Behind a robot's base, 580 x 138 mm, a panel has to carry the fans and all sockets and keep fingers out. From the middle of the base's lower edge, seen from inside (x right, y up), it lies on a plate with windows for all these units and M4 threads at x 0 and ±247, y 24 and 104, whose M6 screw heads, 10 mm across, stand out at x ±58, y 103 and 123. It carries two 80 mm fans at x ±112, y 64 (holes 71.5 mm apart), a mains inlet with a 48 x 28 mm body at 197, 44 and M3 screws 20 mm above and below, and D-sub sockets of 9, 15 and 25 pins at (197, 96), (-197, 96) and (-197, 56). As the panel is steel and holds the mains inlet, it needs its own earth lead, on a welded stud 7 mm across with an M4 thread, on the panel's inner face at 230, 74. Plugs are pushed in by hand; 300 robots a year.

A flat sheet is enough here, because the plate behind it backs the panel at six screws. I cut it from 1.5 mm DC01 by laser, so every opening comes from one program. It is 508 x 132 mm with 3 mm corners and stays inside the base's outline all round.

The fan openings are cut in the sheet itself, which saves two bought guards. Nine slots, 5 mm high with 3 mm bars between them, fill a 76 mm circle. They leave about 28 of its 45 cm² open and are too narrow for a finger.

Inlet and sockets get 0.6 mm of play in their cut-outs. The inlet's two screws go into clinch nuts, so it is screwed on from outside; the sockets are held by their own jack posts. Four 12 mm holes pass the M6 heads, which would otherwise hold the panel off the plate. The earth stud is welded onto the cut sheet and needs no hole; its end stays free of paint.

The part in FreeCAD (millimetres):

```python
"""Rear panel."""

import math

import FreeCAD as App
import Part
from FreeCAD import Vector

SHEET = 1.5
CLEARANCE = {3: 3.4, 4: 4.5, 5: 5.5, 6: 6.6, 8: 9, 10: 11}
CLINCH_HOLE = {3: 4.2, 4: 5.4}  # for clinch nuts


def grid(xs, ys):
    return [(x, y) for x in xs for y in ys]


def pair(size, middle=0):
    return middle + size, middle - size


BASE_HEIGHT = 138
INNER_HALF = 254  # half the panel's width
PANEL_SCREWS = grid((247, 0, -247), (24, 104))
Y_SEAT_Z = 130
BED_RIB_Y = 58
BED_END_SCREWS = grid(pair(BED_RIB_Y), (-7, -27))
FANS = grid(pair(112), (64,))
FAN_SCREWS = grid(pair(35.75), pair(35.75))
INLET_AT, INLET, INLET_SCREW_YS = (197, 44), (48, 28), pair(20)  # IEC 60320 C14
SOCKETS = {"pendant": ((197, 96), 9), "dispenser": ((-197, 96), 15), "I/O": ((-197, 56), 25)}  # a size of D-sub for each, so that no plug fits another's socket
SOCKET_PITCH = {9: 25, 15: 33.3, 25: 47}
SOCKET_H = 11


def about(middle, points):
    return [(middle[0] + x, middle[1] + y) for x, y in points]


def drill(points, d):
    """Cylinders through the sheet."""
    return [Part.makeCylinder(d / 2, SHEET, Vector(x, y, -SHEET)) for x, y in points]


def rectangle(at, length, width, radius=0):
    """A block as thick as the sheet, with its upright edges rounded."""
    block = Part.makeBox(length, width, SHEET, Vector(at[0] - length / 2, at[1] - width / 2, -SHEET))
    if radius:
        upright = [e for e in block.Edges if e.BoundBox.ZLength > SHEET / 2]
        block = block.makeFillet(radius, upright)
    return block


def slot(at, length, width):
    """A slot along x through the sheet; the length is overall."""
    x, y = at
    r = width / 2
    h = length / 2 - r
    a, b = Vector(x - h, y - r, -SHEET), Vector(x + h, y - r, -SHEET)
    c, d = Vector(x + h, y + r, -SHEET), Vector(x - h, y + r, -SHEET)
    wire = Part.Wire([
        Part.LineSegment(a, b).toShape(),
        Part.Arc(b, Vector(x + h + r, y, -SHEET), c).toShape(),
        Part.LineSegment(c, d).toShape(),
        Part.Arc(d, Vector(x - h - r, y, -SHEET), a).toShape(),
    ])
    return Part.Face(wire).extrude(Vector(0, 0, SHEET))


def socket_screws(pins):
    return grid(pair(SOCKET_PITCH[pins] / 2), (0,))


def socket_body(at, pins, play=0):
    return rectangle(at, SOCKET_PITCH[pins] - 6 + play, SOCKET_H + play, 2)


def make_rear_panel():
    """Drawn as seen from inside the base: y is upward, and the inner face is z = 0."""
    panel = rectangle((0, BASE_HEIGHT / 2), 2 * INNER_HALF, BASE_HEIGHT - 6, 3)
    cuts = drill(PANEL_SCREWS + [p for at in FANS for p in about(at, FAN_SCREWS)], CLEARANCE[4])
    cuts += drill(about((0, Y_SEAT_Z), BED_END_SCREWS), 12)
    for y in range(-32, 33, 8):
        cuts += [slot((x, z + y), round(2 * math.sqrt(38**2 - y**2)), 5) for x, z in FANS]
    cuts.append(rectangle(INLET_AT, INLET[0] + 0.6, INLET[1] + 0.6))
    cuts += drill(about(INLET_AT, grid((0,), INLET_SCREW_YS)), CLINCH_HOLE[3])
    for at, pins in SOCKETS.values():
        cuts.append(socket_body(at, pins, 0.6))
        cuts += drill(about(at, socket_screws(pins)), CLEARANCE[3] - 0.2)
    return panel.cut(cuts)


result = make_rear_panel()
Part.show(result)
```
